- Crosspiece that joins an easel's two front legs, backs its mast and carries the rear leg's hinge.
- Datum: the rail's middle, on the line through the leg bolts; depths from the legs' backs.
- Legs: inner faces 156.5 mm each side of the datum, closing upwards at 6 degrees a side. Each has a 7 mm bolt hole at depth 11.5, square to its face, and an 8.1 mm dowel hole, 12 deep, 14 mm above and below it. An M6 bolt reaches 38 mm past the face.
- Mast: 50 wide, 13 thick where it crosses, front at depth 23; its notch is 50.6 high, centred on the datum.
- Hinge on the back, fixed 6 mm above the datum: an M4 bolt on centre, which also holds the mast, and 4 mm wood screws 17 mm each side.
- Load: 100 N forward or back from the mast.
- Must come apart and go together again; indoor humidity; 20,000 a year.

The mast's notch and front face give the section, 23 × 50 mm. Pine strip is enough. It is mitred at 6 degrees on the saw, so that the ends themselves set the legs' splay.

A lap 13 mm deep takes the mast flush and is 0.6 mm wider than it, for swelling. That leaves 10 mm of rail. At the middle, 100 N × 313 mm / 4 over 758 mm³, with the bolt hole taken out, is about 10 MPa, which clear pine carries easily.

Because the joint must come apart, no frame bolt threads into wood. Each M6 bolt enters a steel cross dowel, dropped into a 10.2 mm hole from the back. It sits 30 mm from the end, so that there is enough grain in front of it not to shear out. Two 8 mm dowels, glued 19 mm into each end and dry in the leg, keep the rail from twisting. All holes are drilled in a jig.

CAD program (FreeCAD, mm):

```python
"""Upper rail."""

from math import radians, tan
import FreeCAD as App
import Part
from FreeCAD import Vector

SPLAY = 6  # each front leg
EDGE_R = 2  # eased edges of legs, rails and mast
FOOT_Y = 260  # centre line to a foot's inner face
UPPER_Z = 985
RAIL_T, RAIL_H = 23, 50  # flush with the backs of the legs and the front of the mast
FRAME_HOLE = 7
FRAME_HOLE_DEPTH = 42
BARREL_L = 12
BARREL_HOLE = 10.2
BARREL_IN = 30
DOWEL_L = 30
DOWEL_HOLE = 8.1
DOWEL_AT, DOWEL_OUT = 14, 11  # each side of a joint's middle; glued into the end grain, from which it stands out so far
END_GAP = 1  # a dowel's hole is so much deeper
SWELL = 0.6  # the lap leaves room for the mast to swell
MAST_W = 50
LAP_X = 10  # where mast and upper rail meet; the mast keeps most of its thickness
M4_HOLE = 4.5
HINGE_Z = 972
HINGE_HOLE_X = 19
HINGE_HOLE_Y = 17
HINGE_PILOT = 2.5
BACKWARD = App.Placement(Vector(0, 0, 0), App.Rotation(Vector(0, 1, 0), -90))
BOLT_X = RAIL_T / 2
MAST_BOLT_Z = HINGE_Z + HINGE_HOLE_X
DOWEL_IN = DOWEL_L - DOWEL_OUT
HINGE_YS = (-HINGE_HOLE_Y, 0, HINGE_HOLE_Y)  # on the rail, the mast bolt takes the middle hole


def shoulder_y(z):
    """Centre line to a front leg's inner face at height z."""
    return FOOT_Y - z * tan(radians(SPLAY))


def shift(x, y, z):
    return App.Placement(Vector(x, y, z), App.Rotation())


def shoulder(z, side):
    """A rail's shoulder in the rail's coordinates: on the frame bolt's axis, with z pointing outward."""
    return App.Placement(Vector(BOLT_X, side * shoulder_y(z), 0),
                         App.Rotation(Vector(1, 0, 0), -side * (90 - SPLAY)))


def drill(place, d, depth, point=0.3):
    """A blind hole with the drill's point, into the work from the given place."""
    shank = Part.makeCylinder(d / 2, depth, Vector(0, 0, -depth))
    tip = Part.makeCone(0, d / 2, point * d, Vector(0, 0, -depth - point * d))
    hole = shank.fuse(tip)
    hole.Placement = place
    return hole


def rail_dowels(z):
    return [shoulder(z, side) * shift(0, y, 0) for side in (-1, 1) for y in (-DOWEL_AT, DOWEL_AT)]


def rail_holes(z):
    """Place, diameter and depth of the holes at a rail's ends: for cross dowels, bolts and dowels."""
    ends = [shoulder(z, side) for side in (-1, 1)]
    return [*((end * shift(-RAIL_T / 2, 0, -BARREL_IN) * BACKWARD, BARREL_HOLE, (RAIL_T + BARREL_L) / 2)
              for end in ends),
            *((end, FRAME_HOLE, FRAME_HOLE_DEPTH) for end in ends),
            *((place, DOWEL_HOLE, DOWEL_IN + END_GAP) for place in rail_dowels(z))]


UPPER_HOLES = [*rail_holes(UPPER_Z),
               (shift(0, 0, MAST_BOLT_Z - UPPER_Z) * BACKWARD, M4_HOLE, LAP_X + 1),
               *((shift(0, y, MAST_BOLT_Z - UPPER_Z) * BACKWARD, HINGE_PILOT, LAP_X + 1)
                 for y in HINGE_YS[::2])]


def rail_blank(z):
    """A rail about its bolt line, mitred to the splay."""
    low, high = shoulder_y(z - RAIL_H), shoulder_y(z + RAIL_H)
    outline = Part.makePolygon([
        Vector(-RAIL_T, -low, -RAIL_H),
        Vector(-RAIL_T, low, -RAIL_H),
        Vector(-RAIL_T, high, RAIL_H),
        Vector(-RAIL_T, -high, RAIL_H),
        Vector(-RAIL_T, -low, -RAIL_H),
    ])
    mitres = Part.Face(outline).extrude(Vector(3 * RAIL_T, 0, 0))
    blank = Part.makeBox(RAIL_T, 2 * FOOT_Y, RAIL_H, Vector(0, -FOOT_Y, -RAIL_H / 2))
    long_edges = [e for e in blank.Edges if abs(e.tangentAt(e.FirstParameter).y) > 0.9]
    return blank.makeFillet(EDGE_R, long_edges).common(mitres)


# half-lap for the mast
lap = Part.makeBox(RAIL_T, MAST_W + SWELL, 2 * RAIL_H, Vector(LAP_X, -(MAST_W + SWELL) / 2, -RAIL_H))
rail = rail_blank(UPPER_Z).cut(lap)
for place, d, depth in UPPER_HOLES:
    rail = rail.cut(drill(place, d, depth))

result = rail.removeSplitter()
Part.show(result)
```
